**Job:** an adjustable forward limit for a hand-pushed sleeve that slides on a tube. The user sets it anywhere along the travel, and may use a small hand tool.

**Interfaces, from the back face of the mounting flange**
- Tube: hard-drawn stainless, ground to 11 mm, wall 0.5 mm. It runs straight back from the flange. A bearing slides inside it with 0.04 mm of radial play, so the tube must not be dented.
- Sleeve: its front face stands at 114.3 mm when drawn back, and is flat from 11.6 to 22 mm diameter. Magnets begin 5.5 mm behind that face.
- A knob on the sleeve reaches 3 mm ahead of the face, 14.5 mm from the axis and outwards.

**Room:** with the part against the flange, at least 90 mm of travel must remain, so it may take up to 24 mm along the tube.

**Load:** a 60 N push from the sleeve along the tube.

**Conditions:** air; baked in place at 200 °C.

**Quantity:** 300 a year.

A limit that can sit anywhere on a thin, smooth tube has to hold by friction and must not mark it. A screw point could dent the 0.5 mm wall, so a slit ring grips the tube nearly all round.

It is turned from 6061-T6, then drilled, tapped, slit and anodised. Aluminium doesn't draw the sleeve's magnets.

The ring is 22 mm across, to match the sleeve's flat face, and passes 3.5 mm under the knob. An M2 cap screw crosses the 1 mm slit 8 mm from the axis, which leaves 1.4 mm between its clearance hole and the bore. At 8 mm long, it engages 4 mm of thread on the far side. The 5 mm thickness leaves 0.5 mm on each side of the 4 mm counterbore, and 109.3 mm of travel with the ring against the flange.

At a friction of 0.2, the push needs 60/0.2 = 300 N of pressing force, summed round the tube. That hold is to be tested, also after a bake, in which the ring outgrows the tube by about 7e-6 x 180 K x 11 mm = 0.014 mm.

CAD program (build123d, mm):

```python
"""Stop ring."""

from build123d import *

M2, M3 = 2, 3
CLEAR = {M2: 2.2, M3: 3.4}
EDGE = 0.3
TUBE_D = 11
STOP_D = 22
STOP_T = 5
SLIT = 1
CLAMP_AT = 8
CAP_BORE = 4
CAP_SEAT = 3.5
BASE = (Align.CENTER, Align.CENTER, Align.MIN)


def rims(part, d):
    """The circular edges of one diameter, from front to back."""
    return part.edges().filter_by(GeomType.CIRCLE).filter_by(lambda e: abs(2 * e.radius - d) < 0.001).sort_by(Axis.Z)


with BuildPart() as ring:
    Cylinder(STOP_D / 2, STOP_T, align=BASE)
    chamfer(rims(ring, STOP_D), EDGE)
    Hole(TUBE_D / 2)
    with Locations((0, STOP_D / 2)):
        Box(SLIT, STOP_D, STOP_T, align=BASE, mode=Mode.SUBTRACT)
    with Locations(Plane.ZY * Pos(STOP_T / 2, CLAMP_AT, STOP_D / 2)):
        CounterBoreHole(CLEAR[M2] / 2, CAP_BORE / 2, STOP_D / 2 - CAP_SEAT, STOP_D / 2)
        Hole(M2 / 2)

result = ring.part
```
